Cells in a battery module must not rattle against the roof in transport. Something between the two has to press them down gently.
- Two cells lie side by side, 26 mm in diameter (26.5 mm at most), with their axes 29 mm apart.
- The roof is flat, 2.8 mm above the tops of 26 mm cells.
- The cells' end supports leave 50 mm of free length.
- The part is fitted to the roof before the module is closed from above.
- It has to take up the cells' tolerance without a hard stop, and be flame retardant.
- Four per module, 200,000 a year.

The gap varies from 2.8 mm down to 2.55 mm with the thickest cells, and a soft foam takes that up without any adjustment. At 4 mm free thickness it is squeezed by 30%, and by 36% over the thickest cells, so it always presses and never goes solid.

One piece serves both cells. Their tops are 29 mm apart, and a width of 40 mm reaches 5.5 mm past each of them. Along the cells 30 mm is enough and stays well clear of the end supports.

The foam is a V0 grade, die-cut from sheet with an adhesive back, so it stays on the roof while the lid comes down. Corners of 2 mm radius keep it from peeling.

The model, in OpenSCAD:

```openscad
// Pad.

$fn = 96;

pad = [40, 30, 4];
corner_r = 2;

translate([0, 0, -pad[2]])
    linear_extrude(pad[2])
        offset(r = corner_r)
            square([pad[0] - 2 * corner_r, pad[1] - 2 * corner_r], center = true);
```
